On this small drone two loose blades swing from every rotor hub, so that they can fold. Datum: rotor axis, z up, in mm.

- Shaft: 1.98 across, ending at z 19.0, with a flat 0.65 from the axis from z 15.5 up. A 1.25 hole crosses it at z 17.4, square to the flat, for a 1.2 x 6 screw.
- Blades: eyes 6.6 across and 3.0 thick, bore 3.2, on pivots 7.5 either side of the axis. They must swing freely between z 16.3 and 19.5.
- A cap lies on top at z 19.5, held by a 1.4 screw over each pivot.
- Each blade pulls outward with about 11 N at 5,950 rpm. Lift is 0.7 N in all, and peak torque 18 mN m.
- The arm below reaches z 13.9, with a well of radius 3.5 down to z 12.6 round the shaft.
- Owners change blades themselves.
- Needed: 400,000 a year.

The blades' pull is the main load. Each pivot is a 3.0 mm post with a 1.1 mm pilot hole for the cap's screw. With 11 N at half its 3.2 mm height, the bending at its foot is 18 N mm. The section gives 2.6 mm³, so the stress is about 7 MPa even without the cap's support. ABS carries that, and posts, plate and bore come out of one mould.

The plate is 22.6 x 7.4 mm and 1.2 mm thick. Between the posts a block rises to the cap's level and surrounds the shaft. The bore is 2.02 mm, round below and flat-sided from z 15.5. The flat takes the torque, and its lower edge rests on the shaft's shoulder.

The cross screw enters through a head pocket on one side and bites into a 1.0 mm hole on the other. These holes need two side cores in the mould. A 3.9 mm stem reaches down into the arm's well, 0.5 mm clear of its floor.

CAD program (FreeCAD, mm):

```python
"""Hub."""

import math

import FreeCAD as App
import Part
from FreeCAD import Vector

DRAFT = 0.6  # degrees, on the posts and the block between them
TAPER = math.tan(math.radians(DRAFT))
SMALL_PILOT = 1.1
SHAFT_D = 1.98
SHAFT_FLAT, FLAT_FROM = 0.65, 15.5  # the flat clocks the hub and its shoulder seats it, so that the cross holes line up
PIVOT_R, PIVOT_D = 7.5, 3.0
HUB_L, HUB_W = 22.6, 7.4
HUB_Z = (13.1, 15.1, 16.3, 19.5, 21.7)  # stem, base, its top, cap, its top
CROSS_Z = 17.4


def oblong(x0, x1, y0, y1, z, inset=0.0):
    """A closed rectangle at height z, with its sides moved inward by inset."""
    x0, x1, y0, y1 = x0 + inset, x1 - inset, y0 + inset, y1 - inset
    return Part.makePolygon([Vector(x0, y0, z), Vector(x1, y0, z), Vector(x1, y1, z), Vector(x0, y1, z), Vector(x0, y0, z)])


def drafted(x0, x1, y0, y1, z0, z1, taper=TAPER):
    """A block that narrows from z0 toward z1."""
    return Part.makeLoft([oblong(x0, x1, y0, y1, z0), oblong(x0, x1, y0, y1, z1, taper * abs(z1 - z0))], True, True)


def peg(centre, z0, z1, d, taper=TAPER):
    """A boss or a cored hole: d across at z0, narrowing toward z1."""
    start, high = Vector(*centre, z0), abs(z1 - z0)
    direction = Vector(0, 0, math.copysign(1, z1 - z0))
    if taper:
        return Part.makeCone(d / 2, d / 2 - taper * high, high, start, direction)
    return Part.makeCylinder(d / 2, high, start, direction)


def pilot(centre, z0, z1, d):
    """A screw's pilot hole from z0 to z1, with a lead-in."""
    return peg(centre, z0, z1, d, 0).fuse(peg(centre, z0, z0 + math.copysign(0.3, z1 - z0), d + 0.5, 1))


PIVOTS = [(-PIVOT_R, 0), (PIVOT_R, 0)]


def cross_holes():
    """The cross screw's clearance and head pocket, and its pilot."""
    front, back = Vector(0, -1, 0), Vector(0, 1, 0)
    return [
        Part.makeCylinder(1.35 / 2, 30, Vector(0, 0, CROSS_Z), front),
        Part.makeCylinder(2.6 / 2, 30, Vector(0, -(HUB_W / 2 - 1.1), CROSS_Z), front),
        Part.makeCylinder(1.0 / 2, 30, Vector(0, 0, CROSS_Z), back),
    ]


def hub_bore():
    """Round below, and with the shaft's flat from its shoulder up."""
    bore = pilot((0, 0), HUB_Z[0], HUB_Z[3], SHAFT_D + 0.04)
    flat = Part.makeBox(4, 2 - SHAFT_FLAT - 0.02, HUB_Z[4] - FLAT_FROM, Vector(-2, -2, FLAT_FROM))
    return bore.cut(flat)


stem, base, deck, cap, _ = HUB_Z
plate = Part.makeBox(HUB_L, HUB_W, deck - base, Vector(-HUB_L / 2, -HUB_W / 2, base))
plate = plate.makeFillet(3.4, [e for e in plate.Edges if e.BoundBox.ZLength > (deck - base) / 2])

hub = plate.multiFuse(
    [peg((0, 0), base, stem, 3.9, 0), drafted(-2.6, 2.6, -HUB_W / 2, HUB_W / 2, deck, cap)]
    + [peg(at, deck, cap, PIVOT_D) for at in PIVOTS]
).removeSplitter()

for hole in [pilot(at, cap, base, SMALL_PILOT) for at in PIVOTS] + [hub_bore()] + cross_holes():
    hub = hub.cut(hole)

result = hub.removeSplitter()
Part.show(result)
```
